In a robot's welding torch 350 A must pass from a fixed copper tube, 16 mm outside and 10 mm inside, to an exchangeable neck. The same joint passes shielding gas at 0.5 bar and a 4 mm wire liner through its centre. The neck ends in a flat Ø36 flange with a 10 mm bore; on a Ø28 circle it has two holes for M4 screws and, at right angles to them, two for Ø4 dowels. Behind the joint an insulated seat has a ceramic Ø4 pin, 14 mm off the axis and in line with one of those dowels, that stands out by up to 4.5 mm and stops the torch from turning. Design the half that stays on the robot, so that a new neck puts the wire tip where the old one had it. 1,500 a year.

Current, gas and position all cross one flat face, so I make that face large and true. A Ø36 brass disc leaves roughly 800 mm² of contact, or 0.44 A/mm² at 350 A. Brass turns cleanly, conducts well enough at this section and can be silver-brazed. Nickel plating keeps the face from tarnishing.

The copper tube enters 12 mm deep with 0.1 mm of gap for the braze. The bore beyond it stays at 10 mm, so the liner meets no step. An O-ring of 11 × 1.5 mm lies in a recess 1.2 mm deep and is squeezed by 20%.

Two reamed holes hold the dowels, 5 mm deep, and the M4 threads run 12 mm, because necks are changed often. A blind hole at the back takes the ceramic pin. With 23 mm of length, the holes from both faces stay well apart.

CAD program (CadQuery, mm):

```python
"""Neck socket."""

import cadquery as cq

PITCH = {3: 0.5, 4: 0.7, 5: 0.8, 6: 1, 8: 1.25, 10: 1.5, 12: 1.75, 16: 2}
TAP_DRILL = {3: 2.5, 4: 3.3, 5: 4.2, 6: 5, 8: 6.8, 10: 8.5, 12: 10.2}
LEAD_IN = 0.5
PIN_GRIP = 0.03
SOCKET_R = 18
SOCKET_LENGTH = 23
SOCKET_BRAZE = 12
NECK_D = 15
NECK_WALL = 2.5
NECK_BORE = NECK_D - 2 * NECK_WALL
BRAZE_GAP = 0.1
TUBE_D = 16
RING_SEAT_D = 14
RING_SEAT_DEPTH = 1.2
DOWEL_D = 4
DOWEL_DEPTH = 5
NECK_CIRCLE = 28
NECK_TAP = 4
NECK_TAP_DEPTH = 12


def turned(profile):
    """A profile of (radius, height) points, revolved about Z."""
    return cq.Workplane("XZ").polyline(profile).close().revolve(360, (0, 0, 0), (0, 1, 0))


def drilled(d, depth, drill_d, drill_depth):
    """A tapped or reamed hole down from z = 0, with the drill's point below it."""
    r = drill_d / 2
    return turned([
        (0, 0), (d / 2, 0), (d / 2, -depth),
        (r, -depth), (r, -drill_depth), (0, -drill_depth - 0.6 * r),
    ])


def on_top(hole, start):
    """Two of a hole on the neck's bolt circle, in the top face."""
    return (
        cq.Workplane("XY", origin=(0, 0, SOCKET_LENGTH))
        .polarArray(NECK_CIRCLE / 2, start, 360, 2)
        .eachpoint(lambda place: hole.val().moved(place))
    )


socket = (
    cq.Workplane("XY")
    .circle(SOCKET_R)
    .circle(NECK_BORE / 2)
    .extrude(SOCKET_LENGTH)
)

# the tube's seat, with its lead-in
seat_r = (TUBE_D + BRAZE_GAP) / 2
socket = socket.cut(turned([
    (0, 0), (seat_r + LEAD_IN, 0), (seat_r, LEAD_IN), (seat_r, SOCKET_BRAZE), (0, SOCKET_BRAZE),
]))

# the ring's seat
socket = socket.cut(
    cq.Workplane("XY", origin=(0, 0, SOCKET_LENGTH))
    .circle(RING_SEAT_D / 2)
    .extrude(-RING_SEAT_DEPTH)
)

# the pin hole in the bottom, reamed to the drill's point
pin_d = DOWEL_D + PIN_GRIP
pin_depth = DOWEL_DEPTH - 0.5
pin_hole = turned([
    (0, 0), (pin_d / 2, 0), (pin_d / 2, pin_depth), (0, pin_depth + 0.3 * (pin_d - 0.2)),
])
socket = socket.cut(pin_hole.translate((0, NECK_CIRCLE / 2, 0)))

# dowels and taps in the top
dowel_d = DOWEL_D - PIN_GRIP
dowel_hole = drilled(dowel_d, DOWEL_DEPTH, dowel_d - 0.2, DOWEL_DEPTH + 1)
tap_hole = drilled(
    NECK_TAP, NECK_TAP_DEPTH, TAP_DRILL[NECK_TAP], NECK_TAP_DEPTH + 2.5 * PITCH[NECK_TAP]
)
socket = socket.cut(on_top(dowel_hole, 90)).cut(on_top(tap_hole, 0))

result = socket
```
